- A clear, renewable layer that takes the grit in place of the window glass in a sandblast cabinet.
- It goes on the inner face of the glass, and the user changes it when it is dull, with the window left in place.
- Roof opening below the glass: 556 × 252 mm, with 6 mm corner radii. The glass reaches past it on all sides.
- View to keep: at least 500 × 220 mm.
- Way in and out: a side doorway 510 mm wide, 241 mm high at the front and 437 mm at the rear.
- Load: rebounding grit and dust. It must come off by hand and leave the glass clean.
- One in each cabinet, 3,000 cabinets a year, plus spares.

Grit will frost any clear surface here, so this layer is meant to be thrown away. What matters is that it can be changed from inside, without unscrewing the window.

I make it 552 × 248 mm, which is 2 mm smaller than the roof opening on every side. It then lies wholly on exposed glass. A larger sheet would reach over the roof's edge and could not be laid flat or peeled off from below. The view stays well above 500 × 220 mm.

The material is PET sheet, 0.2 mm thick, with a low-tack adhesive that lets go of the glass by hand. At that thickness it bends easily, so it can be peeled back from one corner and taken out through the doorway.

A steel-rule die cuts it. The tool is cheap, and it also serves for the spares. The corners have a 3 mm radius.

CAD program (CadQuery, mm):

```python
"""Guard film. Smaller than the roof's opening: it sticks to the glass from inside, and is peeled off through the door."""

import cadquery as cq

WINDOW_IN = (556, 252)
FILM = 0.2


def grown(size, by):
    return size[0] + 2 * by, size[1] + 2 * by


t = FILM
size = grown(WINDOW_IN, -2)

pane = cq.Workplane("XY").rect(*size).extrude(t).edges("|Z").fillet(3)

result = pane
```
